Design the thumb piece for the power switch of a toy transmitter; 100,000 a year.

Heights are from the case's seam, with the face towards you. The bought slide switch has its top at 13.6 mm. From it rises a lever 3 mm across and 4 mm along the travel, ending at 17.6 mm. The lever moves 4 mm between off and on, against a detent of about 3 N.

The case face lies between 22.9 and 25 mm. It has a slot 10.7 mm wide and 25 mm long, centred on the middle of the travel. At the back of the face the slot's edge is flared, to 12 x 26.3 mm. The inside must stay hidden in both positions, and the slider must not come out when a child pulls it. It goes onto the lever before the board is fitted from behind.

One flange both hides the slot and keeps the slider in. It is 32 mm long, so with 4 mm of travel it still covers the 25 mm slot by 1.5 mm at either end, and the flare by 0.85 mm. At 13 mm it is also wider than the slot, by 0.5 mm a side even at the flare. With a 30 mm flange, the flare would reach 0.1 mm past it at the end of the travel. The narrower slot in front would hide that seen square on, but a view tilted 30 degrees along the travel would pass the flange's end into the case. To pass the 32 mm flange a view must be tilted about 65 degrees, and the slider's own end blocks every such view. The flange runs 0.4 mm behind the face, clear of rubbing.

The visible part is 10 x 20 mm, with a ribbed ramp and a ridge that stands 4.7 mm above the face, so a thumb can push against the detent.

Below, a stem fits over the lever with 0.05 mm of interference each way. It has a flared mouth, and stops 0.5 mm short of the switch so that it cannot drag.

The piece is moulded in ABS and parted at the top of the flange, where the joint line is out of sight. One pocket from below runs right round the stem and leaves walls of about 1.3 mm. Its roof follows the ramp and the ridge 1.5 mm beneath their surface, and the stem's core ends about as far beneath the ramp. Two flat-roofed pockets, one at either end of the stem, would leave 4.1 mm of ABS under the ridge and 3.9 mm on either side of the core, and sink marks would show. The single pocket leaves about 2.5 mm at the thickest, and only where the stem's walls meet the ramp; a slight sink may remain there, which the ramp's ribs help to hide. Beside the stem the mould's steel is only 0.9 mm thick at its top, but thicker steel holds it at both ends.

The part in FreeCAD (millimetres):

```python
"""Power slider."""

import math
import FreeCAD as App
import Part
from FreeCAD import Vector

FRONT_H = 25
SHELL_WALL = 2.1
SLIDER = (10, 20)
SLIDER_FLANGE, SLIDER_FLANGE_Z = (13, 32, 1.2), FRONT_H - SHELL_WALL - 0.4  # behind the face
SLIDER_STEM = (5.4, 6.4)
SLIDE_LEVER, SLIDE_SWITCH_H = (3, 4, 4), 8
MAIN_BOARD_Z, MAIN_BOARD_T = 4, 1.6
MAIN_BOARD_TOP = MAIN_BOARD_Z + MAIN_BOARD_T


def outline(x, y, z, radius=0):
    """A centred rectangle at height z, with the corners rounded."""
    x, y = x / 2, y / 2
    if not radius:
        return Part.makePolygon([Vector(*p, z) for p in [(x, -y), (x, y), (-x, y), (-x, -y), (x, -y)]])
    u, v = x - radius, y - radius
    sides = [((x, -v), (x, v)), ((u, y), (-u, y)), ((-x, v), (-x, -v)), ((-u, -y), (u, -y))]
    centres = [(u, v), (-u, v), (-u, -v), (u, -v)]
    edges = []
    for k in range(4):
        start, end = sides[k]
        edges.append(Part.LineSegment(Vector(*start, z), Vector(*end, z)).toShape())
        circle = Part.Circle(Vector(*centres[k], z), Vector(0, 0, 1), radius)
        edges.append(Part.ArcOfCircle(circle, k * math.pi / 2, (k + 1) * math.pi / 2).toShape())
    return Part.Wire(edges)


def drafted(size, z0, z1, draft=1.0, radius=0):
    """The outline at z0, drawn out to z1 and narrowing on the way."""
    inset = abs(z1 - z0) * math.tan(math.radians(draft))
    x, y = size[:2]
    start = outline(x, y, z0, radius)
    end = outline(x - 2 * inset, y - 2 * inset, z1, radius - inset if radius else 0)
    return Part.makeLoft([start, end] if z1 > z0 else [end, start], True, True)


def side_profile(points, amount):
    """A solid from its (y, z) corners, reaching the amount to each side."""
    corners = [Vector(-amount, y, z) for y, z in points]
    return Part.Face(Part.makePolygon(corners + corners[:1])).extrude(Vector(2 * amount, 0, 0))


def make_slider():
    flange, lever_top = SLIDER_FLANGE_Z, MAIN_BOARD_TOP + SLIDE_SWITCH_H + SLIDE_LEVER[2]

    # a ramp with fine ribs, up to a thumb ridge
    ribs = [(-8 + 0.75 * k, FRONT_H + 2.5 + 0.07 * k + 0.35 * (k % 2)) for k in range(17)]
    slider = side_profile([(-11, flange), (11, flange), (11, FRONT_H + 1.9), (6.4, FRONT_H + 4.7),
                           (5, FRONT_H + 4.7), *ribs[::-1], (-11, FRONT_H + 1.5)], 6)
    slider = slider.common(drafted(SLIDER, flange, FRONT_H + 6, 2, radius=2.5))
    slider = slider.fuse(drafted(SLIDER_FLANGE, flange, flange - SLIDER_FLANGE[2], radius=1.5)).removeSplitter()

    # runs right round the stem; its roof lies 1.5 beneath the ramp and the ridge
    pocket = side_profile([(-9, flange - 2), (9, flange - 2), (9, FRONT_H + 1.3), (6, FRONT_H + 3.2),
                           (5.7, FRONT_H + 3.2), (4.7, FRONT_H + 2.2), (-8, FRONT_H + 1), (-9, FRONT_H + 0.6)], 6)
    pocket = pocket.common(drafted([v - 2.6 for v in SLIDER], flange - SLIDER_FLANGE[2], FRONT_H + 4, radius=1.2))
    slider = slider.cut(pocket)

    stem = drafted(SLIDER_STEM, FRONT_H + 2.5, lever_top - 3.5, 0.6)  # hangs from the ramp
    slider = slider.fuse(stem).removeSplitter()
    slider = slider.cut(drafted((2.2, 3), lever_top - 1, FRONT_H + 1.7))
    x, y = [v - 0.05 for v in SLIDE_LEVER[:2]]
    slider = slider.cut(Part.makeBox(x, y, 4, Vector(-x / 2, -y / 2, lever_top - 4)))
    slider = slider.cut(drafted([v + 0.7 for v in SLIDE_LEVER[:2]], lever_top - 3.6, lever_top - 2.8, 30))  # lead-in
    return slider.removeSplitter()


result = make_slider()
Part.show(result)
```
